Three roller pumps press their tubes with sprung arms. One knob must free all three tubes when the machine stands idle, through a bar that slides on the pump deck. Design the bar.

Datum: first pump's axis on the deck, x rearward, y along the row. The other pumps are at y 91 and 182. The knob turns at (1, 253). Its cam, 22 across and 5 off centre, swings by the rear from 10° past one dead centre to 10° past the other, moving toward +y. Guide posts, 4.2 across, stand at (50, 42) and (50, 224), with screw heads 2 above the deck.

At each pump, when locked, a 10 mm spring ends at (36, 49.6), 8.5 up, and pushes the bar toward +y with about 16 N. The arm's web begins at (25.5, 6); lifting it toward +y takes 20 N. Rotors are 46 across. Stain may drip here. Yearly need: 1,000.

The cam's swing gives 2 × 5 × cos 10° = 9.8 of travel, of which play in the window takes about 0.5. The window is 30 × 22.5, so the cam can swing sideways while it drives the bar lengthwise.

The bar is laser cut from 1.5 steel, folded and zinc plated. That thickness leaves 0.5 under the guide screws' heads. Two slots, 4.6 wide, run on the posts.

Three upturned tabs, each with a 4.2 hole for a locating pin, carry the springs. These travel with the bar, so freeing the tubes doesn't squeeze them much further.

Three prongs, 6 wide, lift the arms. Locked, they stand 1.5 short of the webs, so they can't hold an arm off its tube. Their tips end 0.5 outside the rotors. At the root a prong sees 20 N × 18.5 mm / 9 mm³ = 41 MPa, which mild steel bears easily.

CAD program (build123d, mm):

```python
"""Release bar. Carries the three springs, and three prongs that lift the arms off their tubes. The knob's eccentric slides it by its window.
The brief's datum, the first pump's axis on the deck, lies here at (252, -108, 160); the axes point the same way."""

from math import cos, radians, sin, tan
from build123d import *

def polar(r, angle):
    return r * cos(radians(angle)), r * sin(radians(angle))


DRAFT = 1
T = 2
DECK = 160
POST_D = {3: 4.2, 4: 7.1}
PUMP_X, PUMP_YS = 252, (-108, -17, 74)
ARM_WALL = 4
HANDLE_Y = 22
SPRING_X = 36
SPRING_Z = 168.5
SPRING_LONG = 24
SPRING_SEAT = HANDLE_Y + ARM_WALL - 0.4 + SPRING_LONG
RELEASE_AT, CAM_D, THROW, PAST_CENTRE = (253, 145), 22, 5, 10
CAM_AT = polar(THROW, 270 - PAST_CENTRE)
BAR_T, BAR_X = 1.5, 302
GUIDES = [(BAR_X, -66), (BAR_X, 116)]
LIFTER_X, LIFTER_Y = 23.5, (-1.5, 4.5)  # a prong of the bar, clear of the rotor; locked, it stands 1.5 short of the arm's web
SUB = Mode.SUBTRACT


def at_x(x):
    return Plane.YZ.offset(x)


def at_y(y):
    return Plane.XZ.offset(-y)


def at_z(z):
    return Plane.XY.offset(z)


def lean(height, angle=DRAFT):
    return height * tan(radians(angle))


def rect(u, v, radius=0):
    """A rectangle from u[0] to u[1] and from v[0] to v[1]."""
    with BuildSketch() as s:
        with Locations((sum(u) / 2, sum(v) / 2)):
            Rectangle(abs(u[1] - u[0]), abs(v[1] - v[0]))
        if radius:
            fillet(s.vertices(), radius)
    return s.sketch


def turned(outline, bore=0):
    with BuildPart() as p:
        with BuildSketch(Plane.XZ):
            Polygon((bore / 2, outline[0][1]), *outline, (bore / 2, outline[-1][1]), align=None)
        revolve(axis=Axis.Z)
    return p.part


def pegs(plane, points, d, height, taper=0, mode=Mode.ADD):
    """Feature: round bosses that stand on the plane and narrow by taper."""
    peg = turned([(d / 2, 0), (d / 2 - lean(abs(height), taper), height)])
    add([plane * Pos(*point) * peg for point in points], mode=mode)


def holes(plane, points, d, depth, taper=0):
    pegs(plane, points, d, depth, taper, SUB)


def folded(plane, path, width, t=T, radius=None):
    """A strip of sheet along the middle line path, bent at an inside radius of one thickness."""
    points, inside = [Vector(point) for point in path], radius or t
    normals = [Vector(0, 0, 1).cross(b - a).normalized() for a, b in zip(points, points[1:])]
    mitres = [(a + b) * t / 2 / (1 + a.dot(b)) for a, b in zip(normals[:1] + normals, normals + normals[-1:])]
    right, left = [[point + mitre * side for point, mitre in zip(points, mitres)] for side in (-1, 1)]
    with BuildPart() as p:
        with BuildSketch(plane) as s:
            Polygon(*right, *left[::-1], align=None)
            for a, b, *bend in zip(normals, normals[1:], left[1:], right[1:]):
                for corner, r in zip(bend if a.cross(b).Z > 0 else bend[::-1], (inside, inside + t)):
                    fillet(s.vertices().sort_by_distance(corner)[0], r)
        extrude(amount=width, dir=plane.z_dir)
    return p.part


x, y = RELEASE_AT[0], RELEASE_AT[1] + CAM_AT[1]
low = DECK + BAR_T / 2
with BuildPart() as p:
    with BuildSketch(at_z(DECK)):
        add(rect((BAR_X - 6, BAR_X + 6), (PUMP_YS[0] + LIFTER_Y[0] - 2, y + 17), 2))
        add(rect((x - 19, x + 23), (y - 18, y + 17), 4))
        add(rect((x, BAR_X), (y + 6, y + 17)))
        add(rect((x - 13, x + 17), (y - CAM_D / 2, y + CAM_D / 2 + 0.5), 2), mode=SUB)
        for pump in PUMP_YS:
            add(rect((PUMP_X + SPRING_X - 7, BAR_X), (pump + SPRING_SEAT + 8, pump + SPRING_SEAT + 16)))
            add(rect((PUMP_X + LIFTER_X, BAR_X), (pump + LIFTER_Y[0], pump + LIFTER_Y[1])))
        with Locations(*[(gx, gy - THROW) for gx, gy in GUIDES]):
            SlotCenterToCenter(2 * THROW + 2, POST_D[3] + 0.4, rotation=90, mode=SUB)
    extrude(amount=BAR_T)
    for pump in PUMP_YS:
        tab = pump + SPRING_SEAT + BAR_T / 2
        add(folded(at_x(PUMP_X + SPRING_X - 7), [(tab, SPRING_Z + 6), (tab, low), (tab + 10, low)], 13, BAR_T))
        holes(at_y(tab + BAR_T), [(PUMP_X + SPRING_X, SPRING_Z)], POST_D[3], 2 * BAR_T)

result = p.part
```
